A camera mast stands on the thin roof of a robot's equipment box. Two of these supports, facing each other, carry its load down to the box floor.

Datum: the mast's axis on the floor's upper face; x across, y along; in mm.
- Floor: 3 thick, with holes for M5 screws from below at x ±60, y 70.
- Roof: its underside is at z 191. The mast's M5 screws come down through it at x ±52, y 36. Nobody can hold a nut there.
- A computer, 130 × 110 × 54, stands on the floor about the axis, so it reaches y 55. Its cables leave upwards and to all sides.
- Six cables rise through a 30 hole in the roof, on the axis.
- Load: a person pushes with 100 N from any side, 612 above the floor.
- Dry, but with some condensation.
- 120 a year.

The thin roof alone would flex under the push, so the support is an upright wall from floor to roof. I fold it from 3 mm S235, 160 mm wide, and have it zinc-plated against the condensation. The wall's inner face is at y 57, which clears the computer by 2 mm.

The foot turns outwards, because the computer fills the inside. The top lip turns inwards to reach the mast's screws and stops at y 26, clear of the cable hole. Both carry clinch nuts, so every screw is driven from outside the box.

A push along the robot bends the lip and the wall below it. At the roof it makes 42 N m, or 585 N on each support with the screws 72 mm apart. On a 21 mm lever that is 51 MPa in the lip.

A push across is taken in the plane of the wall. That leaves room for an 80 × 110 mm window for the cables, with a 40 mm strip on each side.

These strips are the weak spot when the push comes along the robot. The 585 N act 22.5 mm from the middle of the wall's thickness and make 13.2 N m; on two strips of 40 × 3 mm that is up to 110 MPa, and S235 yields at 235. A 120 mm window would leave strips of only 20 mm and double the stress to 219 MPa, which is too little in hand.

CAD program (build123d, mm):

```python
"""Mast support. A wall across the box: it takes a sideways push on the mast.

The origin lies on the mast's axis, 483 below the floor's upper face.
"""

from build123d import *

CLINCH = {3: (4.2, 6.3, 1.5), 4: (5.4, 7.9, 2), 5: (6.4, 8.7, 2)}  # self-clinching nuts: hole, body, height
CLINCH_HOLE = {d: sizes[0] for d, sizes in CLINCH.items()}
UP = (0, 0, 1)
DOWN = (0, 0, -1)
RIGHT = (1, 0, 0)
BACK = (0, 1, 0)
HANGING = (Align.CENTER, Align.CENTER, Align.MAX)
SHEET, THICK = 2, 3  # the two sheet gauges; the inside bend radius equals the gauge unless it is named


def both(x, y, z):
    """A point and its mirror images in x and in y."""
    return [(a, b, z) for a in dict.fromkeys((x, -x)) for b in dict.fromkeys((y, -y))]


def level(points, z):
    """The same points at another height."""
    return [(x, y, z) for x, y, _ in points]


BOX = [(266, 480), (297, 535), (265, 676)]
BOX_Z, LID_Z = BOX[0][1], BOX[2][1]
FLOOR_TOP = BOX_Z + THICK
SUPPORT_X = 80
SUPPORT_Y = 60
SUPPORT_SCREWS = both(60, 70, BOX_Z)
UPRIGHT_SCREWS = both(52, 36, LID_Z)


def bore(points, way, d, depth):
    """Holes whose mouths lie at the points and look along way."""
    with Locations(*[Plane(origin=p, z_dir=way) for p in points]):
        Cylinder(d / 2, depth, align=HANGING, mode=Mode.SUBTRACT)


def strip(points, t, r=None):
    """The section of bent sheet: the points run along one face, the metal lies to their left, r is the inside radius."""
    near = [Vector(p) for p in points]
    left = [Vector(-d.Y, d.X) for d in ((b - a).normalized() for a, b in zip(near, near[1:]))]
    far = [near[0] + left[0] * t, *(p + (a + b) * (t / (1 + a.dot(b))) for p, a, b in zip(near[1:], left, left[1:])), near[-1] + left[-1] * t]
    with BuildSketch() as sketch:
        Polygon(*near, *far[::-1], align=None)
        for p, q, a, b in zip(near[1:], far[1:], left, left[1:]):
            outer, inner = (p, q) if a.cross(b).Z > 0 else (q, p)
            fillet(sketch.vertices().sort_by_distance(inner)[0], r or t)
            fillet(sketch.vertices().sort_by_distance(outer)[0], (r or t) + t)
    return sketch.sketch


def rounded(width, height, radius, x=0, y=0):
    """A rounded rectangle; a slot if the radius is half its height."""
    with BuildSketch() as sketch:
        with Locations((x, y)):
            SlotOverall(width, height) if radius == height / 2 else RectangleRounded(width, height, radius)
    return sketch.sketch


def along_x(plane_x, sketch, amount, mode=Mode.ADD):
    """Extrudes a (y, z) sketch toward +x from a plane."""
    extrude(Plane.YZ.offset(plane_x) * sketch, amount=amount, dir=RIGHT, mode=mode)


def along_y(plane_y, sketch, amount, mode=Mode.ADD):
    """Extrudes an (x, z) sketch toward +y from a plane."""
    extrude(Plane.XZ.offset(-plane_y) * sketch, amount=amount, dir=BACK, mode=mode)


CUT = Mode.SUBTRACT

top = LID_Z - SHEET
with BuildPart() as support:
    along_x(-SUPPORT_X, strip([(SUPPORT_Y + 18, FLOOR_TOP + THICK), (SUPPORT_Y, FLOOR_TOP + THICK), (SUPPORT_Y, top), (26, top)], THICK), 2 * SUPPORT_X)
    along_y(SUPPORT_Y - THICK, rounded(80, 110, 14, 0, 600), THICK, CUT)  # the strips beside it take the lip's bending
    bore(level([p for p in UPRIGHT_SCREWS if p[1] > 0], top), UP, CLINCH_HOLE[5], THICK)
    bore(level([p for p in SUPPORT_SCREWS if p[1] > 0], FLOOR_TOP), DOWN, CLINCH_HOLE[5], THICK)

result = support.part
```
